The bay under a drone's body has two side walls, a tray for the batteries, and a cargo box hung below. Without cross walls it would lean over.
- This piece ties sides and tray together at one end, below the tray.
- Datum: its outer face, mid-width, at the bay's lower edge.
- Side walls: inner faces at ±118.5 mm. Each has holes for 3.2 mm rivets 12 mm behind the datum face, 15 and 37 mm up.
- Tray: underside 60 mm up, with rivet holes at ±108 mm, 21 and 33 mm behind the face.
- Load: 50 N sideways at the lower edge, from a loaded landing on a 10° slope.
- Air should pass.
- Salt air and showers; 80 a year.

A plate across the bay stops the sides from leaning, provided that it is fixed at both sides and at the tray. I cut it from 1.5 mm 5052, fold on all its fixings, and powder coat it, so no separate brackets are needed.

The web rises from 4.5 to 48 mm. A 20 mm flange at each side takes the two rivets there. They are 22 mm apart, so each joint resists turning as well as sliding. Two tabs, 30 mm wide, go on up and fold back 40 mm under the tray, where two rivets hold each. They stand at ±100 mm, near the sides, and leave the middle open between web and tray.

The load is small, so the web can spare metal: five rosettes of 7.5 mm holes lie along it for air and weight.

The model, in OpenSCAD:

```openscad
// Bay end. Its outer face lies on x = 0. Riveted to the sides and under the tray, it braces the lower half of the bay.

$fn = 96;
eps = 0.01;

RIVET_HOLE = 3.3;
BAY_L = 292;
BAY_W = 240;
BAY_T = 1.5;
BAY_BAND = 48;
ROSETTE_HOLE = 7.5;
ROSETTE_R = 10;
ROSETTE_ZS = [25, 57, 92, 124];
ROSETTE_YS = [-84, -42, 0, 42, 84];
BAND_FLANGE = 20;
BAND_RIVET_X = 134;
BAND_RIVET_ZS = [15, 37];
TRAY_Z = 60;
// the ends' tabs under the tray, riveted beside the packs: width and reach
END_TAB = [30, 40];
END_TAB_Y = 100;
END_RIVET_XS = [113, 125];
END_RIVET_Y = 108;
SIDES = [1, -1];

t = BAY_T;
half = BAY_W / 2 - BAY_T;
height = BAY_BAND - 3 * t;
middle = (BAY_BAND + 3 * t) / 2;

// A square bend of inside radius t with its leg. It begins at the origin on the sheet's outer face and runs along x, then y.
module flange(length, height, t) {
    linear_extrude(length, center = true) {
        translate([-eps, 0]) square([eps, t]);
        intersection() {
            translate([0, 2 * t]) difference() {
                circle(2 * t);
                circle(t);
            }
            square(2 * t);
        }
        translate([t, 2 * t]) square([t, height - 2 * t]);
    }
}

module rosettes(places) {
    for (p = places) translate(p) {
        circle(d = ROSETTE_HOLE);
        for (a = [0:60:300])
            rotate(a) translate([ROSETTE_R, 0]) circle(d = ROSETTE_HOLE);
    }
}

module both_sides() {
    children();
    mirror([0, 1, 0]) children();
}

module sheet() {
    rotate([90, 0, 90]) linear_extrude(t) difference() {
        union() {
            translate([0, middle]) square([2 * half - 4 * t, height], center = true);
            for (s = SIDES)
                translate([s * END_TAB_Y - END_TAB[0] / 2, BAY_BAND - eps])
                    square([END_TAB[0], TRAY_Z - 2 * t - BAY_BAND + eps]);
        }
        rosettes([for (y = ROSETTE_YS) [y, ROSETTE_ZS[0]]]);
    }
}

difference() {
    union() {
        sheet();
        both_sides() {
            translate([0, half - 2 * t, middle])
                rotate([180, 0, 90]) flange(height, BAND_FLANGE, t);
            translate([0, END_TAB_Y, TRAY_Z - 2 * t])
                rotate([0, -90, -90]) flange(END_TAB[0], END_TAB[1], t);
        }
    }
    for (x = END_RIVET_XS, s = SIDES)
        translate([BAY_L / 2 - x, s * END_RIVET_Y, TRAY_Z - 2 * t])
            cylinder(d = RIVET_HOLE, h = 2 * t + eps);
    for (z = BAND_RIVET_ZS)
        translate([BAY_L / 2 - BAND_RIVET_X, 0, z])
            rotate([90, 0, 0]) cylinder(d = RIVET_HOLE, h = BAY_W, center = true);
}
```
